A pair of these, one turned half round, carries a toy robot's waist screw above its hips.

- Datum: the waist axis, at the level of this bracket's foot.
- The foot is held by an M3.5 screw 15 mm to one side. Another screw, 5 mm out on the same side, joins the hip strips below. Both heads are 6 mm across.
- The waist screw passes the bracket's head, whose underside lies 28.5 mm up. The two heads lap there, between 9 mm washers.
- A floor strip turns with the body, 18.5° each way. Its rear edge is 8 mm ahead of the axis, 6.6 to 8.2 mm up.
- Load on the pair: 712 N mm sideways, without lasting bend.
- Spare 4.3 mm holes on the upright are welcome.
- 100,000 a year.

The upright goes midway between the two screws, 10 mm out, where it clears both heads.

With the uprights 20 mm apart, the moment gives 712/20 = 36 N in each. Acting 5.5 mm from the washer's edge, that bends the head by 196 N mm. In 0.8 mm DC01, a head 9.5 mm wide would see about 190 MPa, above the 140 from which this steel can yield. At 19.5 mm it is about 95.

That width cannot run down to the foot: half of it is 9.75 mm, and the floor strip passes at 8. So the foot and the lower upright are 9.5 mm wide, which is to be tested under the load, and the bracket widens only between 18 and 23 mm up, with 3 mm radii.

The upright has two holes, at 5.5 and 15.5 mm. One die pierces, notches, bends and parts it.

The part in CadQuery (millimetres):

```python
"""Z bracket. Its foot stands on z = 0; the hole of its wide top tab lies on the Z axis."""

import cadquery as cq

PITCH = 10
HOLE = 4.3
SHEET, BEND_R = 0.8, 0.8
STRIP_W = 9.5
FIRST_HOLE = 5.5  # from the outside of a bend
U_HOLES = (FIRST_HOLE, FIRST_HOLE + PITCH)
Z_LEG, Z_RISE = 10, 28.5  # Z bracket
PLATE_W = PITCH + STRIP_W
Z_NECK, Z_SHOULDER, Z_NECK_R = 18, 23, 3  # heights between which a Z bracket widens
Z_FOOT_X = 1.5 * PITCH

# The edge view of the bent strip
outer_r = BEND_R + SHEET
left, right = Z_LEG - SHEET / 2, Z_LEG + SHEET / 2
strip = (
    cq.Workplane("XZ")
    .moveTo(-PITCH, Z_RISE)
    .lineTo(left - BEND_R, Z_RISE)
    .tangentArcPoint((BEND_R, -BEND_R))
    .lineTo(left, outer_r)
    .tangentArcPoint((outer_r, -outer_r))
    .lineTo(Z_FOOT_X + PITCH, 0)
    .lineTo(Z_FOOT_X + PITCH, SHEET)
    .lineTo(right + BEND_R, SHEET)
    .tangentArcPoint((-BEND_R, BEND_R))
    .lineTo(right, Z_RISE - BEND_R)
    .tangentArcPoint((-outer_r, outer_r))
    .lineTo(-PITCH, Z_RISE + SHEET)
    .close()
    .extrude(PLATE_W, both=True)
)

# The outline from above: round tab corners and a round foot end
plan = (
    cq.Workplane("XY")
    .moveTo(-STRIP_W / 2, -PLATE_W / 2)
    .lineTo(Z_FOOT_X, -PLATE_W / 2)
    .lineTo(Z_FOOT_X, -STRIP_W / 2)
    .threePointArc((Z_FOOT_X + STRIP_W / 2, 0), (Z_FOOT_X, STRIP_W / 2))
    .lineTo(Z_FOOT_X, PLATE_W / 2)
    .lineTo(-STRIP_W / 2, PLATE_W / 2)
    .close()
    .pushPoints([(0, 0), (Z_FOOT_X, 0)])
    .circle(HOLE / 2)
    .extrude(2 * Z_RISE, both=True)
    .edges("|Z and <X")
    .fillet(STRIP_W / 2)
)

# The outline from the front: a narrow leg that widens to the top tab
side = [(STRIP_W / 2, 0), (STRIP_W / 2, Z_NECK), (PLATE_W / 2, Z_SHOULDER), (PLATE_W / 2, Z_RISE + SHEET)]
front = (
    cq.Workplane("YZ")
    .polyline(side + [(-y, z) for y, z in reversed(side)])
    .close()
    .pushPoints([(0, z) for z in U_HOLES])
    .circle(HOLE / 2)
    .extrude(2 * Z_FOOT_X, both=True)
    .edges("|X")
    .edges(cq.selectors.BoxSelector((-1, -PLATE_W, Z_NECK - 0.1), (1, PLATE_W, Z_SHOULDER + 0.1)))
    .fillet(Z_NECK_R)
)

result = strip.intersect(plan).intersect(front)
```
